At the lowest point of a spray tank, this cap closes the outlet neck, holds the strainer and passes the liquid on to a hose elbow. The neck points down, stands 16 mm out of the tank and has a 45 x 4 mm male thread, 1.6 mm deep. A flat seal, 3 mm thick and squeezed to 2.5 mm, lies between the neck's end and the cap. The strainer is a 30 mm thimble standing up into the tank, with a rim 37 mm across and 1 mm thick that must be held under the seal. The elbow screws in from below on the same axis with a G1/4 stud 8 mm long and an 18 mm sealing flange. Pressure is only the tank's head, about 0.02 bar. Users open it by hand to clean the strainer, with wet gloves. 2,000 a year.

Polypropylene resists the spray and is tough enough for a cap that is opened often. It is injection moulded, and both threads are then cut in one chucking, so the neck and the elbow share an axis and no unscrewing core is needed.

The ceiling has a recess 0.8 mm deep for the strainer's rim. The rim is 1 mm thick, so it stands 0.2 mm proud and the seal presses on it. Below, a boss 9 mm deep gives the G1/4 port 8.2 mm of thread for the 8 mm stud and a face 19 mm across for the elbow's flange.

The skirt is 15.5 mm deep, which stops it just short of the tank. Its first 2.5 mm is plain and flared, to centre the cap before the coarse thread catches. Twelve ribs, 54 mm across their tips, give wet gloves a grip.

The model, in FreeCAD:

```python
"""Outlet cap."""

import math
import FreeCAD as App
import Part
from FreeCAD import Vector

Z = Vector(0, 0, 1)
THREAD_ANGLE, THREAD_RELIEF, RELIEF_STEP = 60, 0.1, 0.25  # a coarse thread is (diameter, pitch, depth, radial play)
THREAD_SLOPE = math.tan(math.radians(THREAD_ANGLE / 2))
OUTLET_THREAD = OUTLET_D, OUTLET_PITCH, *_ = 45, 4, 1.6, 0.35
NECK_PHASE = -0.5
CAP_LEAD = 2.5  # a plain, flared mouth centres each cap before its thread starts
STRAINER_RIM = 37
STRAINER_SEAT = 0.8
SEAL_GAP = 2.5
PORT_THREAD = 13.16
OUTLET_BOSS = 9
OUTLET_SKIRT = 15.5
OUTLET_RELIEF = 5


def rib(x0, x1, root_z, tip_z, root, tip):
    """A rib along X, drafted on all sides from its root to its tip."""
    by = (root - tip) / 2
    wedge = Part.makeWedge(x0 + by, tip_z, -tip / 2, -root / 2, x0,
                           x1 - by, root_z, tip / 2, root / 2, x1)
    return wedge.rotated(Vector(), Vector(1, 0, 0), 90)


def around(shape, count):
    return [shape.rotated(Vector(), Z, 360 * k / count) for k in range(count)]


def turn(profile):
    """Revolves (radius, z) about Z."""
    points = [Vector(x, 0, z) for x, z in profile]
    return Part.Face(Part.makePolygon(points + points[:1])).revolve(Vector(), Z, 360)


def thread_flat(thread):
    """Width of the groove at its root."""
    _, pitch, depth, _ = thread
    return round(pitch / 2 - depth * THREAD_SLOPE, 1)


def thread_grooves(thread, phase, low, high):
    """A right-hand female groove about Z that covers low to high. It passes +x half a pitch above the height phase."""
    d, pitch, depth, play = thread
    root = d / 2 + play
    reach, flat = depth + 0.3, thread_flat(thread) / 2
    mouth = flat + reach * THREAD_SLOPE
    section = [Vector(root - reach, 0, -mouth), Vector(root - reach, 0, mouth), Vector(root, 0, flat), Vector(root, 0, -flat)]
    helix = Part.Wire(Part.makeHelix(pitch, pitch, d / 2).Edges)
    groove = helix.makePipeShell([Part.makePolygon(section + section[:1])], True, True)
    phase += pitch / 2
    return [groove.translated(Vector(0, 0, phase + k * pitch))
            for k in range(math.floor((low - phase) / pitch - 0.45), math.ceil((high - phase) / pitch + 0.45))]


def relief_d(thread):
    d, _, _, play = thread
    return d + 2 * (play + THREAD_RELIEF)


def cap_phase(thread):
    """How far above the ceiling's face, z = 0, the neck's groove passes +x, once the seal holds the flanks together."""
    return SEAL_GAP - NECK_PHASE - thread[3] * THREAD_SLOPE + 0.08


d, _, depth, play = OUTLET_THREAD
minor, groove_r = d / 2 + play - depth, relief_d(OUTLET_THREAD) / 2
start = OUTLET_SKIRT - CAP_LEAD
r, port = OUTLET_D / 2 + 3, PORT_THREAD / 2

cap = turn([
    # bore, from the ceiling to the flared mouth
    (minor - 0.5, 0), (minor - 0.5, RELIEF_STEP), (groove_r, RELIEF_STEP), (groove_r, OUTLET_RELIEF),
    (minor, OUTLET_RELIEF), (minor, start), (groove_r, start + depth * THREAD_SLOPE), (groove_r + 0.8, OUTLET_SKIRT),
    # outside, boss, port and strainer seat
    (r, OUTLET_SKIRT), (r - 0.3, -2), (r - 1.2, -3), (9.8, -3), (9.6, -OUTLET_BOSS), (port, -OUTLET_BOSS),
    (port, -STRAINER_SEAT), (STRAINER_RIM / 2 + 0.15, -STRAINER_SEAT), (STRAINER_RIM / 2 + 0.2, 0),
])
cap = cap.multiFuse(around(rib(r - 1.5, r + 1.6, OUTLET_SKIRT, -1, 2.6, 2), 12)).removeSplitter()

# the thread stays within the skirt, clear of the ceiling
skirt = Part.makeCylinder(d, OUTLET_SKIRT - OUTLET_RELIEF + 2, Vector(0, 0, OUTLET_RELIEF - 1))
for groove in thread_grooves(OUTLET_THREAD, cap_phase(OUTLET_THREAD), OUTLET_RELIEF, OUTLET_SKIRT):
    cap = cap.cut(groove.common(skirt))

result = cap
Part.show(result)
```
